- A push key on a clock's chest: the left half of one quarter of a ring of keys. Its mirror image fills the right half, from x = 0.
- Datum: the ring's centre on the chest's outer face, x right, y up.
- The opening in the 1.8 mm wall is bounded by a radius of 18.7 mm inside, y = 25.7 outside with a corner radius of 15, and a spoke along y = |x| + 1.63.
- Behind it, two rubber domes at (-5.9, 22.6) and (-14.4, 21.2) have their tops 7.8 mm deep. They close 0.7 mm further in.
- A circuit board lies 11.2 mm deep, free to touch at (-1.5, 22.4) and (-10.1, 22.0). A display frame begins 4.4 mm deep.
- Stroke 1 mm. It must switch wherever it is pressed, not rattle, and survive 30 N.
- 150,000 a year.

The key is long and narrow, so it will be pressed at its ends as often as in the middle. Two plungers, one on each dome, and two stop pegs between and beside them keep a crooked press from missing both domes.

The plungers end 8.0 mm deep. That presses each dome by 0.2 at rest, which stops rattle and leaves 0.5 mm to the contact. The pegs end at 10.2, so the board stops the key after 1 mm. All 30 N on one 1.8 mm peg is 12 MPa.

A flange 0.9 mm thick catches behind the wall along the inner and outer curves, by 0.7 mm. Along the spoke it is cut back. Fully pressed, it stays 0.7 clear of the display frame.

The key is injection moulded in ABS. It is hollowed from behind to a 1.5 mm face, and the pins thicken towards it for release. It has 0.15 mm of play all round, stands 0.3 proud and has rounded edges.

The model, in CadQuery:

```python
"""Key B."""

import math
import cadquery as cq

DRAFT = math.tan(math.radians(0.6))
WALL = 1.8
RING_D = 37.4
KEYS_W = 51.4
KEYS_R = 15
SPOKE = 2.3
KEY_PLAY, KEY_PROUD, KEY_FLANGE, KEY_STROKE = 0.15, 0.3, 0.9, 1
INNER_DOME, OUTER_DOME, INNER_PEG, OUTER_PEG, PLUNGER_D, STOP_PEG_D = (5.9, 22.6), (14.4, 21.2), (1.5, 22.4), (10.1, 22), 2, 1.8
DOME_HIGH = 3.4
DOME_PRELOAD = 0.2
BOARD_DEPTH = 11.2


def pin(d, length):
    """A round peg along Z, d across at its origin. It widens by the draft."""
    return cq.Workplane(obj=cq.Solid.makeCone(d / 2, d / 2 + DRAFT * length, length))


def key_outline(height, more, along_spokes=None):
    """The top opening of the key ring, extruded to a height."""
    spoke = (SPOKE / 2 - (more if along_spokes is None else along_spokes)) * math.sqrt(2)
    ring = (
        cq.Workplane("XY")
        .rect(KEYS_W + 2 * more, KEYS_W + 2 * more)
        .extrude(height)
        .edges("|Z")
        .fillet(KEYS_R + more)
        .cut(cq.Workplane("XY").circle(RING_D / 2 - more).extrude(height))
    )
    wedge = (
        cq.Workplane("XY")
        .polyline([(0, spoke), (40, 40 + spoke), (-40, 40 + spoke)])
        .close()
        .extrude(height)
    )
    return (
        ring.intersect(wedge)
        .edges("|Z")
        .filter(lambda e: abs(e.Center().y - abs(e.Center().x) - spoke) < 1e-4)
        .fillet(0.4)
    )


def key_shape(side, height, more, along_spokes=None, middle=0):
    """The half of the key ring's top opening on one side, extruded to a height."""
    half = (
        cq.Workplane("XY")
        .center(side * (20 + KEY_PLAY + middle), 20)
        .rect(40, 40)
        .extrude(height)
    )
    return key_outline(height, more, along_spokes).intersect(half)


side = -1

back = -WALL - KEY_FLANGE
cap = (
    key_shape(side, KEY_PROUD - back, -KEY_PLAY)
    .translate((0, 0, back))
    .faces(">Z")
    .edges()
    .fillet(0.3)
)

# Flange, hollow, plungers and stop pegs
cap = cap.union(key_shape(side, KEY_FLANGE, 0.7, -1.5, 0.5).translate((0, 0, back)))
cap = cap.cut(key_shape(side, 1.5, -KEY_PLAY - 1, middle=1).translate((0, 0, back)))
for x, y in (INNER_DOME, OUTER_DOME):
    plunger = pin(PLUNGER_D, BOARD_DEPTH - DOME_HIGH + DOME_PRELOAD - 0.7)
    cap = cap.union(plunger.translate((side * x, y, DOME_HIGH - DOME_PRELOAD - BOARD_DEPTH)))
for x, y in (INNER_PEG, OUTER_PEG):
    stop_peg = pin(STOP_PEG_D, BOARD_DEPTH - KEY_STROKE - 0.7)
    cap = cap.union(stop_peg.translate((side * x, y, KEY_STROKE - BOARD_DEPTH)))

result = cap
```
